Each drive wheel of an indoor robot rises and falls on an upright ball rail, and this bracket holds the rail and the top of the wheel's spring; 400 are needed a year. Measured from the chassis's top face and the axle line: the rail's back is 51 mm ahead of the axle, with M5 threads 22 and 82 mm up; the 31 mm spring bears 117.5 mm up, straight over the axle, round a rubber buffer with an M6 stud. The moving block between is 40 mm wide, reaches 25 mm forward and 45 mm back, and rises to 81 mm. The chassis offers 4 mm dowels 71 mm ahead and behind, each between two M5 threads 24 mm apart. The spring pushes up with 142 N at most, and the tyre pulls with up to 130 N at floor level, 76 mm below the chassis's top; a side push tilts the block with 22 N m.

The rail and spring sit on two sides of a moving block, so I bridge the block with one arch: 4 mm S235 strip, 40 mm wide, laser-cut and bent four times. The rail goes on the inside of the front leg, screwed from outside. The rear leg's inner face is 51 mm back, 6 mm clear of the block.

If the front leg worked alone, the 130 N pull would bend it at the lower rail screw with 130 x 98 mm = 12.7 N m. The net section there, 34.7 x 4 mm, sees 138 MPa, below the steel's 235. Sideways the leg is 40 mm deep, and 22 N m gives 21 MPa.

The dowels must set the wheel's direction without fighting the bends' tolerance. So the front foot has a round 4.1 mm hole and the rear foot a slot of the same width with 3 mm of travel along the robot. The foot screws only clamp. The front pair has round 5.5 mm clearance holes, but in the rear foot an M5 screw in such a hole would give 0.25 mm either way, where the dowel's slot gives 1.5 mm, and four bends can put the rear foot further out than 0.25 mm. So the rear foot's two screw holes are slots too, 5.5 mm wide with the same 3 mm of travel along the robot, and a washer under each of these two heads bridges the slot. A 6.6 mm hole in the top takes the buffer's stud.

CAD program (FreeCAD, mm):

```python
"""Guide bracket. An arch over the axle block, on the chassis: the rail stands on its front leg, and the spring bears on its top. Two dowels set the wheel's toe and track."""

import FreeCAD as App
import Part
from FreeCAD import Vector


def grid(x, y, wide, long):
    return [(x + i * wide / 2, y + j * long / 2) for j in (-1, 1) for i in (1, -1)]


SIDES = (1, -1)  # here the upper and the lower rail screw
CLEARANCE = {2.2: 2.6, 3: 3.4, 4: 4.5, 5: 5.5, 6: 6.6, 8: 9}
CHASSIS_Z = 70
CHASSIS_T = 6
CHASSIS_TOP = CHASSIS_Z + CHASSIS_T
TYRE_D = 139
AXLE_Z = TYRE_D / 2
BLOCK_W = 40
BLOCK_TOP = 74
GUIDE_HIGH = 28
GUIDE_RAIL_PITCH = 60
CARRIAGE_Y = -23
GUIDE_Y, GUIDE_RAIL_Z, GUIDE_RAIL_HOLE = CARRIAGE_Y - GUIDE_HIGH, 128, 5.3
GUIDE_RAIL_SCREWS = [GUIDE_RAIL_Z + k * GUIDE_RAIL_PITCH / 2 for k in SIDES]
GUIDE_T = 4
GUIDE_FOOT = 81
GUIDE_FOOT_Y = 71
DOWEL_D = 4
DOWEL_PLAY = 0.1
GUIDE_HOLES = grid(0, 0, 24, 2 * GUIDE_FOOT_Y)
SPRING_FITTED = 48
SEAT_T = 2
SEAT_Z = AXLE_Z + BLOCK_TOP
SPRING_TOP = SEAT_Z + SEAT_T + SPRING_FITTED


def mirrored(half):
    """An outline from its half on +x."""
    return half + [(-x, y) for x, y in reversed(half)]


def bend(sheet, radius, corners):
    """Round the sheet's edges along x at these (y, z) corners."""
    edges = [e for e in sheet.Edges
             if any(e.CenterOfMass.distanceToPoint(Vector(0, y, z)) < 1e-3 for y, z in corners)]
    return sheet.makeFillet(radius, edges)


def slot(x, y, travel, width, height):
    """A slot along y, from z = 0 up."""
    r, h = width / 2, travel / 2
    a, b = Vector(x + r, y + h, 0), Vector(x - r, y + h, 0)
    c, d = Vector(x - r, y - h, 0), Vector(x + r, y - h, 0)
    outline = Part.Wire([
        Part.Arc(a, Vector(x, y + h + r, 0), b).toShape(),
        Part.LineSegment(b, c).toShape(),
        Part.Arc(c, Vector(x, y - h - r, 0), d).toShape(),
        Part.LineSegment(d, a).toShape(),
    ])
    return Part.Face(outline).extrude(Vector(0, 0, height))


t = GUIDE_T
leg, top = t / 2 - GUIDE_Y, SPRING_TOP - CHASSIS_TOP + t / 2

# The sheet with sharp corners, then its bends, with an inner radius of one thickness
outside = mirrored([(GUIDE_FOOT, 0), (GUIDE_FOOT, t), (leg + t / 2, t), (leg + t / 2, top + t / 2)])
inside = mirrored([(leg - t / 2, 0), (leg - t / 2, top - t / 2)])
points = [Vector(-BLOCK_W / 2, y, z) for y, z in outside + inside[::-1]]
bracket = Part.Face(Part.makePolygon(points + points[:1])).extrude(Vector(BLOCK_W, 0, 0))
bracket = bend(bracket, t, mirrored([(leg + t / 2, t), (leg - t / 2, top - t / 2)]))
bracket = bend(bracket, 2 * t, mirrored([(leg - t / 2, 0), (leg + t / 2, top + t / 2)]))

ends = [e for e in bracket.Edges
        if abs(abs(e.CenterOfMass.y) - GUIDE_FOOT) < 1e-3 and e.BoundBox.ZLength > t / 2]
bracket = bracket.makeFillet(4, ends)

holes = [Part.makeCylinder(CLEARANCE[6] / 2, top + t)]
for x, y in GUIDE_HOLES[:2]:
    holes.append(Part.makeCylinder(CLEARANCE[5] / 2, t, Vector(x, y, 0)))
for x, y in GUIDE_HOLES[2:]:  # the rear foot's screws, with washers, have the same travel as its dowel
    holes.append(slot(x, y, 3, CLEARANCE[5], t))
holes.append(Part.makeCylinder((DOWEL_D + DOWEL_PLAY) / 2, t, Vector(0, -GUIDE_FOOT_Y, 0)))
holes.append(slot(0, GUIDE_FOOT_Y, 3, DOWEL_D + DOWEL_PLAY, t))
for z in GUIDE_RAIL_SCREWS:
    holes.append(Part.makeCylinder(GUIDE_RAIL_HOLE / 2, t, Vector(0, GUIDE_Y, z - CHASSIS_TOP), Vector(0, -1, 0)))

result = bracket.cut(holes)
Part.show(result)
```
